The piston rod of a robot's spring balancer slides through the cylinder's front cover, and this part guides it there.

The rod is hard-chromed and 44.8 across. It moves up to 140 mm at up to 0.26 m/s, several million times, and presses sideways with about 1 kN from the balancer's own weight. The cover has a plain 55 bore, 57 long. At its outer end a wiper takes the last 7 mm, and a grease duct opens into the bore just behind the wiper, where it must stay free. The rod must never touch the cover, and the guide must not creep outward into the wiper. When worn, it is to be replaced without a new cover.

A steel rod on grease, slow and lightly loaded, suits a plain bronze bush. It is turned from phosphor bronze tube, with bore and seat cut in one chucking so that they are concentric.

The bore is 45 and 50 long, so 1 kN gives 1,000 / (45 × 50) = 0.4 MPa. The barrel is 55.08 across, a press fit in the cover. Pressing closes the bore by up to 0.08, and the 0.2 of play over the rod leaves room for that.

The barrel is 47 long. With the wiper's 7, that leaves 3 mm of the cover's bore open as a ring-shaped grease space. A flange 64 across and 3 thick bears on the cover's inner face, so the bush can't move toward the wiper. Edges are chamfered 0.5 to start the press fit.

The model, in FreeCAD:

```python
"""Rod bush. The cover's inner face, on which the flange bears, is at z = -37; z points outward, toward the wiper."""

import FreeCAD as App
import Part
from FreeCAD import Vector

PRESS = 0.08
CAN_SPIGOT = 3
SPRING_BOSS = 34
FRONT_BOSS = CAN_SPIGOT + SPRING_BOSS
ROD_D = 45

flange_r = 64 / 2
body_r = (55 + PRESS) / 2
bore_r = ROD_D / 2
start = -FRONT_BOSS - 3
end = 10
edge = 0.5  # chamfer

# Corners (radius, z), both rising along z
outside = [
    (flange_r - edge, start),
    (flange_r, start + edge),
    (flange_r, -FRONT_BOSS - edge),
    (flange_r - edge, -FRONT_BOSS),
    (body_r, -FRONT_BOSS),
    (body_r, end - edge),
    (body_r - edge, end),
]
inside = [
    (bore_r + edge, start),
    (bore_r, start + edge),
    (bore_r, end - edge),
    (bore_r + edge, end),
]

points = [Vector(r, 0, z) for r, z in outside + inside[::-1]]
half = Part.Face(Part.makePolygon(points + points[:1]))
result = half.revolve(Vector(0, 0, 0), Vector(0, 0, 1), 360)
Part.show(result)
```
